This is the visible arm of a paper figure that raises a flag. It swings through 120° on a servo. Datum: the shoulder axis at the arm's inner side; Y runs to the hand, Z outward.

- A servo horn lies flat on the inner side. Two 1.4 mm screws go through horn and arm at Y = 7 and 15, into a stiff plate inside.
- The horn's own screw, with a 3.8 mm head, is on the axis. It must seat on the horn, not on the arm, and is driven from outside after assembly.
- The inner plate carries ribs 13.1 mm wide. With the plate's face against the inner side, they reach 12.9 mm outward from that face. This core slides in from the hand end and must stop with its rear face at Y = −16.9.
- A 2.5 mm stick leaves the rear end at Z = 7.
- The hand wraps round the front end, up to Y = 25.5.
- The inner plate carries the torque.
- Indoors; 80 a year, left and right alike.

Since the core carries the load, the arm is only a skin: 0.3 mm white card, laser cut, scored and folded into a sleeve 14 mm square and 43 mm long. That leaves 0.15 mm beside the ribs.

The seam is a 3 mm tab glued under the outer side. The rear end folds over and tucks in, and this closed end is what stops the core. The hand end stays open for it.

The inner side has a 4.6 mm hole on the axis, so the screw's head passes the card and seats on the horn. If it clamped card, the joint would loosen as the card settled. Two 1.5 mm holes pass the small screws. Opposite, a 5.4 mm hole in the outer side admits the screwdriver, and a 2.7 mm hole in the end passes the stick.

All the holes lie on the sleeve's middle line, so one blank serves left and right. Each of the four long edges has a notch 6 mm long at the shoulder.

The part in FreeCAD (millimetres):

```python
"""Arm. A square sleeve, the same on both sides. The hub's screw is reached through its outer side."""

import FreeCAD as App
import Part
from FreeCAD import Vector

CARD = 0.3  # shells, about 230 g/m2
GLUE = 0.05  # glue line where a tab or wrap is pressed down
FOLD = 2 * CARD  # outside radius of a fold in card
LAP = CARD + GLUE  # a tab lies this far under the face that it holds
TAB = 5  # glue tabs
HORN_HOLES = range(7, 16, 2)
HUB_SCREW_ROOM = 4.6  # its head seats on the horn's hub, and clamps no card
HORN_SCREW_HOLE = 1.5
ARM_HORN_SCREWS = [(0, HORN_HOLES[0]), (0, HORN_HOLES[-1])]
ARM = 14
ARM_REAR, WRIST = 17.5, 25.5
ARM_TAB = 3
ARM_NOTCH_LENGTH, ARM_NOTCH_DEPTH = 6, 2
DRIVER_HOLE = 5.4
POLE_D = 2.5
POLE_HOLE = POLE_D + 0.2

pieces = []  # the panels and folds, in place


def shift(y):
    return App.Placement(Vector(0, y, 0), App.Rotation())


def edge(place, turn, distance):
    """The edge of a panel that lies `distance` from its middle; turn 0 is its +Y edge."""
    return place * App.Placement(Vector(), App.Rotation(Vector(0, 0, 1), turn)) * shift(distance)


def panel(root, width, length, thick=CARD, taper=0):
    """A flat panel that starts at `root`; `taper` cuts back a glue tab's ends. Gives its middle."""
    outline = Part.makePolygon([
        Vector(-width / 2, 0, 0),
        Vector(width / 2, 0, 0),
        Vector(width / 2 - taper, length, 0),
        Vector(taper - width / 2, length, 0),
        Vector(-width / 2, 0, 0),
    ])
    solid = Part.Face(outline).extrude(Vector(0, 0, thick))
    pieces.append(solid.transformed(root.toMatrix()))
    return root * shift(length / 2)


def crease(root, width, angle=90, thick=CARD, radius=None):
    """A fold toward the inside, of one thickness' radius unless another is given. Gives the edge where it ends."""
    outside = (radius or thick) + thick
    centre = Vector(0, 0, outside)
    section = Part.makePolygon([
        Vector(-width / 2, 0, 0),
        Vector(-width / 2, 0, thick),
        Vector(width / 2, 0, thick),
        Vector(width / 2, 0, 0),
        Vector(-width / 2, 0, 0),
    ])
    solid = Part.Face(section).revolve(centre, Vector(1, 0, 0), angle)
    pieces.append(solid.transformed(root.toMatrix()))
    return root * App.Placement(Vector(), App.Rotation(Vector(1, 0, 0), angle), centre)


def flange(root, width, length, thick=CARD, taper=0):
    """A square fold and the panel after it. Gives the panel's middle."""
    return panel(crease(root, width, thick=thick), width, length, thick, taper)


def glue_tab(root, width, length=TAB):
    return flange(root, width, length, taper=length)


def horn_holes(screws, d):
    """Room for the head of the hub's screw, and a hole for each of the horn's two screws."""
    holes = [Part.makeCylinder(HUB_SCREW_ROOM / 2, CARD)]
    for x, y in screws:
        holes.append(Part.makeCylinder(d / 2, CARD, Vector(x, y, 0)))
    return holes


flat, length = ARM - 2 * FOLD, ARM_REAR - FOLD + WRIST
inner = panel(shift(FOLD - ARM_REAR), flat, length)
wall = flange(edge(inner, 90, flat / 2), length, flat)
flange(edge(wall, 0, flat / 2), length, flat)  # outer side
wall = flange(edge(inner, -90, flat / 2), length, flat - LAP)
glue_tab(edge(wall, 0, (flat - LAP) / 2), length, ARM_TAB)
end = flange(edge(inner, 180, length / 2), flat, flat - LAP)
flange(edge(end, 0, (flat - LAP) / 2), flat - 2, ARM_TAB, taper=ARM_TAB)  # tucks under the outer side
arm = pieces[0].multiFuse(pieces[1:]).removeSplitter()

cuts = horn_holes(ARM_HORN_SCREWS, HORN_SCREW_HOLE)
cuts.append(Part.makeCylinder(DRIVER_HOLE / 2, CARD, Vector(0, 0, ARM - CARD)))
cuts.append(Part.makeCylinder(POLE_HOLE / 2, CARD, Vector(0, -ARM_REAR, ARM / 2), Vector(0, 1, 0)))
for side, far in ((-1, 0), (1, LAP)):  # a notch in each of the four long edges, at the shoulder
    x = side * ARM / 2
    for face, way in ((0, 1), (ARM - far, -1)):
        level = face + way * FOLD
        start = Vector(x, -ARM_NOTCH_LENGTH / 2, level)
        stop = Vector(x, ARM_NOTCH_LENGTH / 2, level)
        mouth = Part.makePolygon([
            start,
            Vector(x, -ARM_NOTCH_LENGTH / 2, face),
            Vector(x, ARM_NOTCH_LENGTH / 2, face),
            stop,
        ])
        arc = Part.Arc(stop, Vector(x, 0, level + way * ARM_NOTCH_DEPTH), start).toShape()
        notch = Part.Face(Part.Wire(mouth.Edges + [arc]))
        cuts.append(notch.extrude(Vector(-side * FOLD, 0, 0)))

result = arm.cut(cuts).removeSplitter()
Part.show(result)
```
